We need the sheet for a servo rotor's core, which is 52 mm long and passes 46 N m to the shaft. The shaft's seat is 42.04 mm h6 with a 12 mm wide key that stands 3 mm above it. Outside, the core carries two rows of ten arc magnets, each 27 mm wide with a 46.5 mm inner radius.

The second row must stand 3 degrees round from the first, to cancel cogging. The magnets must be placed without a jig, and the core must return their field, about 0.8 T on average, without needless inertia. Reversals must not work the core loose. Our dies give one piece a stroke; the volume is 4,000 motors a year.

Stamped from 0.5 mm M400-50A, the core takes 104 sheets, or 416,000 a year, so one die should serve both rows. I set the poles 1.5 degrees off the keyway. Half the sheets go on turned over, and the rows stand 3 degrees apart.

Ten ribs, 1.5 mm wide and 1 mm high, stand in the 1.8 mm gaps between magnets and place them.

Half of each pole, 13.5 mm wide at 0.8 T, returns through the rim. At 7 mm deep the rim carries about 1.5 T. Inside it the steel does little, so five windows leave only 5 mm spokes. One spoke stands over the keyway and backs the thin steel there.

The bore is punched at 42 mm and only wears smaller, so every sheet is a press fit. The press fit takes the torque and the key sets the angle.

CAD program (CadQuery, mm):

```python
"""Rotor lamination."""

import cadquery as cq

SHEET_T = 0.5
SHEETS = 104
STACK_L, STACK_AT = SHEETS * SHEET_T, 48
POLES, STAGGER = 10, 3
CORE_D = 93
CORE_BORE = 42
CORE_RIM_R, CORE_HUB_R, SPOKES, SPOKE_W = 39.5, 27.5, 5, 5
LOCATOR_W, LOCATOR_H = 1.5, 1
BRAKE_HUB_L = 24
BRAKE_HUB_AT = 123.5
HUB_KEYWAY_DEEP = 3.3
KEYS = {"output": (10, 8, 56, -40), "core": (12, 8, 50, STACK_AT + STACK_L / 2), "brake": (8, 7, 22, BRAKE_HUB_AT + BRAKE_HUB_L / 2)}  # DIN 6885 A: width, height, length, station
CORE_KEYWAY_TOP = CORE_BORE / 2 + HUB_KEYWAY_DEEP
FIRST_POLE = 90 + STAGGER / 2  # off the keyway, so that the second stack, turned over, is staggered

spokes = (
    cq.Workplane("XY")
    .polarArray(CORE_RIM_R - 5, 0, 360, SPOKES)
    .rect(20, SPOKE_W)
    .extrude(SHEET_T)
)
windows = (
    cq.Workplane("XY")
    .circle(CORE_RIM_R)
    .circle(CORE_HUB_R)
    .extrude(SHEET_T)
    .cut(spokes)
    .edges("|Z")
    .fillet(3)
    .rotate((0, 0, 0), (0, 0, 1), 90)
)
locators = (
    cq.Workplane("XY")
    .polarArray(CORE_D / 2, FIRST_POLE + 180 / POLES, 360, POLES)
    .rect(2 * LOCATOR_H, LOCATOR_W)
    .extrude(SHEET_T)
    .edges("|Z")
    .fillet(0.4)
)
keyway = (
    cq.Workplane("XY")
    .center(0, CORE_KEYWAY_TOP / 2)
    .rect(KEYS["core"][0] + 0.05, CORE_KEYWAY_TOP)
    .extrude(SHEET_T)
    .edges("|Z")
    .fillet(0.4)
)
sheet = (
    cq.Workplane("XY")
    .circle(CORE_D / 2)
    .circle(CORE_BORE / 2)
    .extrude(SHEET_T)
    .union(locators)
    .cut(keyway)
    .cut(windows)
)

result = sheet
```
